This part holds the lower bearings of an upright ball screw, in front of a flat plate. Heights are from the lower bearing's underside.

- The screw's axis is 51 mm from the plate.
- Two bearings, 28 mm across, stack 16 mm high. A cap closes them from above at 18 mm; it has M5 threads at 15 mm (to and from the plate) and 20 mm (sideways) from the axis. Two M6 screws at 26 mm hold the cap to the plate as well.
- A 21 mm lock nut turns below, ending 3 mm under the bearings.
- The plate has M6 screw holes at 2.5 mm height and 4 mm dowel holes at 13 mm, all 25.5 mm either side of the axis.
- A sliding leg, 36 mm wide, passes between screw and plate, up to 27 mm from the plate; the screw heads on its front reach 30 mm.
- A spring's bracket needs two M5 threads, 14 mm apart, in the right flank (seen from the plate), 32 mm from the axis, at 7 mm.
- Thrust: 1,800 N either way.
- 60 a year.

The bearings set the screw's position, so I mill a solid 6061-T6 block and cut its outline and bearing seat in one set-up.

The block is 22 mm thick: an 18 mm deep seat over a 4 mm lip. The lip's 24 mm hole clears the lock nut and still leaves a 2 mm ledge under the outer ring. Downward thrust gives 1,800 / 163 mm² = 11 MPa on it. Upward thrust goes to the cap, which four screws from below hold to the block.

The leg needs a passage, so the rear is notched 38 mm wide and 31 mm deep. That leaves 1 mm each side, 4 mm in front of the leg but only 1 mm in front of its screw heads, and a 6 mm wall to the bearing seat. The notch splits the rear into two feet, each 13 mm wide in a 64 mm block, with the M6 thread and dowel hole on its centre line. The dowels bring the screw back into line after service.

CAD program (CadQuery, mm):

```python
"""Bearing block.

z = 0 is its underside, 4 mm below the lower bearing's; x runs from the screw's axis to the plate.
"""

import cadquery as cq

PITCH = {3: 0.5, 4: 0.7, 5: 0.8, 6: 1, 8: 1.25, 10: 1.5}
CLEAR = {3: 3.4, 4: 4.5, 5: 5.5, 6: 6.6, 8: 8.4}
DOWEL_D, DOWEL_L, DOWEL_SEAT = 4, 16, 3.97
LEAD_IN = 0.5
TAP_DEPTH = 11  # of the M5 threads
SCREW_OFF = 51  # from the plate's face to the screw's axis
BLOCK_W, BLOCK_FRONT, BLOCK_R, BLOCK_SCREW_Y = 64, 24, 4, 25.5
BLOCK_T = 22
BLOCK_LIP = 4
BLOCK_LIP_BORE = 24
THRUST_BEARING = (12, 28, 8)
CAP_BOLT = (15, 20)
GUIDE_NOTCH = (31, 38)  # depth from the plate, width
BLOCK_SCREW_Z, BLOCK_DOWEL_Z = 6.5, 17  # in the bearing block's two feet
SHELF_SCREW = 7
FORK_R = 3.5
TOP = cq.Workplane("XY", origin=(0, 0, BLOCK_T))
REAR = cq.Workplane("YZ", origin=(SCREW_OFF, 0, 0))
FAR = cq.Workplane("ZX", origin=(0, BLOCK_W / 2, 0))
BOTH = (-1, 1)


def tapped(part, face, points, d, depth):
    """Blind threads, drilled three pitches deeper."""
    return (
        part.copyWorkplane(face)
        .pushPoints(points)
        .hole(d, depth)
        .pushPoints(points)
        .hole(d - PITCH[d], depth + 3 * PITCH[d])
    )


def plate_fixings(part, height, half, d, dowels):
    """Two threads, and dowel holes at (y, z), in the face that stands on the plate."""
    return (
        tapped(part, REAR, [(j * half, height) for j in BOTH], d, 12)
        .pushPoints(dowels)
        .hole(DOWEL_SEAT, DOWEL_L / 2 + 1.5)
        .pushPoints(dowels)
        .hole(DOWEL_D - 0.2, DOWEL_L / 2 + 2)
    )


def guide_notch(thickness):
    return (
        cq.Workplane("XY", origin=(SCREW_OFF, 0, 0))
        .rect(2 * GUIDE_NOTCH[0], GUIDE_NOTCH[1])
        .extrude(thickness)
        .edges("|Z")
        .fillet(FORK_R)
    )


def shelf_fixings(part, height):
    """Two threads in the right flank (+y), for the spring's bracket."""
    return tapped(part, FAR, [(height, i * SHELF_SCREW) for i in BOTH], 5, TAP_DEPTH)


block = (
    cq.Workplane("XY", origin=(-BLOCK_FRONT, 0, 0))
    .box(SCREW_OFF + BLOCK_FRONT, BLOCK_W, BLOCK_T, centered=(False, True, False))
    .copyWorkplane(TOP)
    .pushPoints([(0, 0)])
    .cboreHole(BLOCK_LIP_BORE, THRUST_BEARING[1], BLOCK_T - BLOCK_LIP)
    .faces(">Z")
    .edges("%CIRCLE")
    .chamfer(LEAD_IN)
    .edges("|Z and <X")
    .fillet(BLOCK_R)
    .copyWorkplane(TOP)
    .rarray(2 * CAP_BOLT[0], 2 * CAP_BOLT[1], 2, 2)
    .hole(CLEAR[5], BLOCK_T)
    .cut(guide_notch(BLOCK_T))
)
block = shelf_fixings(block, BLOCK_T / 2)
block = plate_fixings(
    block, BLOCK_SCREW_Z, BLOCK_SCREW_Y, 6, [(j * BLOCK_SCREW_Y, BLOCK_DOWEL_Z) for j in BOTH]
)

result = block
```
